- A fixed copper bar, 6.7 mm wide and 2 mm thick, ends in the open. The part clamps a flexible conductor of 6 to 16 mm² against the bar's underside.
- It hangs on an M5 × 0.8 screw that stands with its tip on the bar and doesn't move up or down. Torque is 3 N·m, about 4.2 kN.
- Opened, it must let a 7.1 × 6.3 mm gauge in below the bar.
- Datum: the bar's underside and the screw's axis. There is room 12.2 mm up, 9.5 mm down, and 10.7 mm across between plastic walls. The bar is bare from 7.5 mm behind the axis to 5.7 mm in front.
- Outdoor air, behind a rubber boot.
- 400,000 a year.

The screw can't move, so the clamp must: a closed frame round bar and conductor, with the thread in its roof. Turning the screw lifts the frame, and its sole presses the conductor up.

The window is 7.15 mm wide and leaves 6.4 mm under the bar when open. With a 3 mm sole and a 4 mm roof the frame is 15.5 mm high and travels 5.7 mm, which just fits the 21.7 mm of room. It is 10.5 mm wide, leaving side walls of 1.7 mm, and 13 mm long.

A window drawn 7.1 mm wide has no play across the 7.1 mm gauge, and a frame that comes out slightly narrow refuses it. So the width is 7.15 ± 0.05 mm, measured after coating: the narrowest frame, at 7.1 mm, still lets the gauge in.

The sole is worst off under a small conductor flattened to 4 mm: 4,200 × (8.8/4 − 4/8) = 7.1 N·m on 13 × 3²/6 = 19.5 mm³, about 370 MPa. Hardened sintered steel takes roughly twice that.

The section is the same all along, so it is pressed to shape along the window, then tapped, hardened and coated with zinc flake. A 0.6 mm chamfer at the mouth leads strands in.

The model, in CadQuery:

```python
"""Output cage. It rises on its screw, and its sole presses the conductor against the underside of the bar.

The bar's underside lies at z = 13, and the cage is drawn fully raised.
"""

from math import sqrt
import cadquery as cq

BOARD_TOP = 12
NUT_H = 1
OUT_BAR_T = 2
OUT_BAR_W = 6.7
OUT_BAR_Z = BOARD_TOP + NUT_H
OUT_ENTRY, OUT_CORNERS = (7.15, 6.4), (1.5, 0.5)  # under the bar, for gauge A7 of IEC 60947-1 (16 mm2, flexible); 7.1 to 7.2 wide after coating
OUT_SHUT, OUT_LOOSE = [r - sqrt(r ** 2 - (r - (OUT_ENTRY[0] - OUT_BAR_W) / 2) ** 2) for r in OUT_CORNERS]  # from sole and roof to the bar, where the window's corners meet it
OUT_CAGE = dict(xs=(-7.3, 5.7), width=10.5, floor=OUT_BAR_Z - OUT_SHUT, window=(OUT_ENTRY[0], OUT_ENTRY[1] + OUT_BAR_T + OUT_LOOSE), corners=OUT_CORNERS, sole=3, roof=4, thread=5, pitch=0.8)
ABOVE = (False, True, False)


def make_cage(xs, width, floor, window, corners, sole, roof, thread, **_):
    """A frame round bar and conductor, with a lead-in at its mouth; the screw runs in its roof at x = 0."""
    length = xs[1] - xs[0]
    opening = (
        cq.Workplane(origin=(xs[0], 0, floor))
        .box(length, *window, centered=ABOVE)
        .edges("|X and <Z").fillet(corners[0])
        .edges("|X and >Z").fillet(corners[1])
    )
    cage = (
        cq.Workplane(origin=(xs[0], 0, floor - sole))
        .box(length, width, sole + window[1] + roof, centered=ABOVE)
        .edges("|X").fillet(0.8)
        .cut(opening)
    )
    mouth = cage.faces(">X").val().innerWires()[0]
    cage = cage.newObject(mouth.Edges()).chamfer(0.6)
    if thread:
        top = cq.Workplane(origin=(0, 0, floor + window[1] + roof))
        cage = cage.cut(top.circle(thread / 2).extrude(-(roof + 1)))
    return cage


result = make_cage(**OUT_CAGE)
```
